- Supports the lower end of a small spring on the valve shaft of a steam trap.
- Datum: the guide's underside, which rests on an E-ring 7 mm across.
- Shaft: 4.8 mm, through the middle.
- Small spring: 10.4 mm inside, 12.2 mm outside. Its upper end bears on a plate 15 mm above the datum, and it needs about 14 mm of length when cold.
- The plate's lowest face is 9 mm above the datum when cold, and must be free to come down at least 6 mm.
- A larger spring, 15.4 mm inside, surrounds everything here.
- Load: up to 13 N from the small spring.
- Hot condensate and steam, 184 °C.
- 5,000 needed each year.

This is a small flanged ring with a light load, so it is turned, drilled and parted off from stainless 303 bar in one chucking. That steel machines freely and does not rust in condensate.

The flange is 13 mm across, which covers the 12.2 mm spring and leaves 1.2 mm all round inside the larger one. It is 1 mm thick, so the spring has its 14 mm of length. A 10 mm spigot centres the spring with 0.4 mm of play. The spigot is 1.5 mm high, which puts the guide's top at 2.5 mm and leaves the plate 6.5 mm to come down. The bore is 5 mm, a size that a stock drill cuts, and slides easily over the 4.8 mm shaft.

CAD program (CadQuery, mm):

```python
"""Spring guide."""

import cadquery as cq

GUIDE_BORE = 5
GUIDE_D = 13
GUIDE_T = 1
OVER_PILOT = 10
PILOT_H = 1.5

result = (
    cq.Workplane("XY")
    .circle(GUIDE_D / 2)
    .extrude(GUIDE_T)
    .faces(">Z")
    .workplane()
    .circle(OVER_PILOT / 2)
    .extrude(PILOT_H)
    .faces(">Z")
    .workplane()
    .hole(GUIDE_BORE)
)
```
